- Datum: idler axis on the floor of a rail's channel; x toward the rail's end, which is at x = 16.5.
- Channel 40 wide, with slots for M5 nuts along y = ±10.
- Holds a bought idler pulley: 18 across the flanges, 8.5 high, 4 mm bore, inner rings 6 across. Its middle runs 10.5 above the floor.
- The belt pulls it with 50 N toward -x.
- Belt tension is set from outside the rail's end by an M4 screw at y = -15.35, z = 10.5. The bracket must move 3 inward and 5 outward, then stay put.
- A carriage's stop passes 5.7 above the floor, between y = 9.6 and 16, as far as x = -10.5. From there to the rail's end a fixed stop stands at the same height, between y = 9.6 and 19.6.
- A switch board on the floor ends at x = -64.3.
- 200 a year, in a classroom.

This piece slides while the belt is tensioned and is then locked, and it needs two good M4 threads. Milled 6061 gives both in a small block.

The base is 71 x 39.4 x 5 mm, a sliding fit in the channel. The tension screw pulls 15.35 mm off the belt's line, so 50 N tries to twist the bracket with 0.77 N m. Over the base's length the channel's walls hold that with about 11 N.

The carriage's stop passes 0.7 mm above the base, so the two M5 locking screws are countersunk flush. A 5.8 mm boss, 1.25 mm above the base, lifts the idler to its height and touches only its inner ring. The axle screw's thread runs through boss and base.

The lug for the tension screw is 12 mm long and 16 mm high, and stands 2 mm clear of the idler's flange. Its end is 5 mm short of the rail's, which is the outward take-up.

CAD program (OpenSCAD, mm):

```openscad
// Idler bracket. Slides in the channel, 3 in and 5 out. The tension screw draws it by its lug to 25 N in each run, two turns past taut; two screws then lock it.

$fn = 96;
eps = 0.01;

LEAD_IN = 0.3;
M5_CLEAR = 5.5;
M5_SINK = 11.2;
RAIL_W = 80;
CELL = 20;
CHANNEL_W = RAIL_W - 2 * CELL;
FLOOR_Z = CELL;
FLOOR_SLOT_Y = CELL / 2;
BELT_Z = 30.5;
IDLER_W = 8.5;
IDLER_BORE = 4;
BLOCK_W = CHANNEL_W - 0.6;
BLOCK_T = 5;
BRACKET_X = [-59.5, 11.5];  // from the idler's axis
BRACKET_SCREWS = [[-49, -FLOOR_SLOT_Y], [-23, FLOOR_SLOT_Y]];
LUG_L = 12;
LUG_W = 8.7;
LUG_H = 16;
TENSION_THREAD = 4;
TENSION_Y = (LUG_W - BLOCK_W) / 2;
BOSS_D = 5.8;
BOSS_TOP = BELT_Z - IDLER_W / 2 - FLOOR_Z;

// The sliding block, with a lead-in along both lower edges.
module slide() {
    translate([BRACKET_X[0], 0, 0])
        rotate([90, 0, 90])
            linear_extrude(BRACKET_X[1] - BRACKET_X[0])
                polygon([
                    [-BLOCK_W / 2 + LEAD_IN, 0],
                    [BLOCK_W / 2 - LEAD_IN, 0],
                    [BLOCK_W / 2, LEAD_IN],
                    [BLOCK_W / 2, BLOCK_T],
                    [-BLOCK_W / 2, BLOCK_T],
                    [-BLOCK_W / 2, LEAD_IN]
                ]);
}

module lug() {
    translate([BRACKET_X[1] - LUG_L, -BLOCK_W / 2, LEAD_IN])
        cube([LUG_L, LUG_W, LUG_H - LEAD_IN]);
}

// A countersunk M5 hole through the block.
module screw_hole() {
    sink = (M5_SINK - M5_CLEAR) / 2;
    translate([0, 0, -eps])
        cylinder(d = M5_CLEAR, h = BLOCK_T + 2 * eps);
    translate([0, 0, BLOCK_T - sink - eps])
        cylinder(r1 = M5_CLEAR / 2 - eps, r2 = M5_SINK / 2 + eps, h = sink + 2 * eps);
}

difference() {
    union() {
        slide();
        lug();
        cylinder(d = BOSS_D, h = BOSS_TOP);
    }
    translate([0, 0, -eps])
        cylinder(d = IDLER_BORE, h = BOSS_TOP + 2 * eps);
    for (p = BRACKET_SCREWS)
        translate(p) screw_hole();
    translate([BRACKET_X[1] - LUG_L - eps, TENSION_Y, BELT_Z - FLOOR_Z])
        rotate([0, 90, 0])
            cylinder(d = TENSION_THREAD, h = LUG_L + 2 * eps);
}
```
